An empty full-height PCIe slot at the back of a server must be closed against fingers yet let warm air out. The blank takes the place of a card's bracket, so the standard's 120 mm length and 18.42 mm width apply. Datum: y along the slot from the cage's tab face, where the bracket's own tab lies; x rearward from the inner face of the cage's rear wall; z from the screw's axis.
- Cage window: y 8.4 to 102.2, z -6.0 to 6.1.
- Screw: M3, through the bracket's tab into the cage's, at x 6.1. The cage's tab ends at x 10.8.
- At y 111 an edge of the cage stands 1.1 mm ahead of the rear wall and traps the bracket's far end.

One per server, 100,000 a year.

The far end is trapped in a 1.1 mm gap, so 0.8 mm sheet slips in with 0.3 mm to spare and one screw at the other end holds it. I use galvanised DX51D, pierced and folded once: a face 120 mm long and a tab 11 mm deep, both 18.42 mm wide.

Vents are worth having only where the cage is open. Three rows of 22 square holes, 3 mm at 4.2 mm pitch, all fall inside the window and stop fingers. They open 66 x 9 = 594 mm², about half of the window. The webs between them are 1.2 mm, one and a half thicknesses, which the punches can leave flat.

The screw hole is 3.6 mm, so an M3 screw still enters when the far end sits a little off. The tab stops 0.5 mm short of the cage's, so no edge stands out at the back.

CAD program (FreeCAD, mm):

```python
"""Long blank, drawn where it sits in the server: the brief's datum is at x 761.2, y -201.63, z 31, with the axes the same way."""

import math

import FreeCAD as App
import Part
from FreeCAD import Vector

SHEET = 0.8
REAR = 772
COLLAR_H = 1.0
RISERS = (-90, 60)
RISER_REAR = 762
RISER_T = 1.57
RISER_OFF = SHEET + COLLAR_H
PCIE_SEAT = 3.4
BRACKETS = ((104.86, 120), (68.08, 79.2))  # PCIe CEM, full height and low profile: from the card's edge to under the tab, length
BLANKS = [(y - RISER_OFF - RISER_T - PCIE_SEAT - tab - SHEET / 2, length) for y, (tab, length) in zip(RISERS, BRACKETS)]
BLANK_SCREW = (767.3, 31)

n = 0

(y, length), x = BLANKS[n], RISER_REAR - 1.5 * SHEET
top = y - SHEET / 2 + length
rows = int((length - 26) / 4.2)

# Sheet with a square bend; the inner radius is one thickness.
z = BLANK_SCREW[1] - 9.21
bend = Vector(x + 1.5 * SHEET, y + 1.5 * SHEET, z)
diagonal = Vector(-math.sqrt(0.5), -math.sqrt(0.5), 0)

p1 = Vector(x - SHEET / 2, top, z)
p2 = Vector(x - SHEET / 2, y + 1.5 * SHEET, z)
p3 = Vector(x + 1.5 * SHEET, y - SHEET / 2, z)
p4 = Vector(REAR - 0.5, y - SHEET / 2, z)
p5 = Vector(REAR - 0.5, y + SHEET / 2, z)
p6 = Vector(x + 1.5 * SHEET, y + SHEET / 2, z)
p7 = Vector(x + SHEET / 2, y + 1.5 * SHEET, z)
p8 = Vector(x + SHEET / 2, top, z)

profile = Part.Wire([
    Part.LineSegment(p1, p2).toShape(),
    Part.Arc(p2, bend + diagonal * (2 * SHEET), p3).toShape(),
    Part.LineSegment(p3, p4).toShape(),
    Part.LineSegment(p4, p5).toShape(),
    Part.LineSegment(p5, p6).toShape(),
    Part.Arc(p6, bend + diagonal * SHEET, p7).toShape(),
    Part.LineSegment(p7, p8).toShape(),
    Part.LineSegment(p8, p1).toShape(),
])
blank = Part.Face(profile).extrude(Vector(0, 0, 2 * 9.21))

vents = [
    Part.makeBox(2, 3, 3, Vector(x - 1, y + 11.5 + 4.2 * row - 1.5, BLANK_SCREW[1] + 4.2 * column - 1.5))
    for row in range(rows)
    for column in (-1, 0, 1)
]

screw = Part.makeCylinder(3.6 / 2, 2, Vector(BLANK_SCREW[0], y - 1, BLANK_SCREW[1]), Vector(0, 1, 0))

result = blank.cut(vents + [screw])
Part.show(result)
```
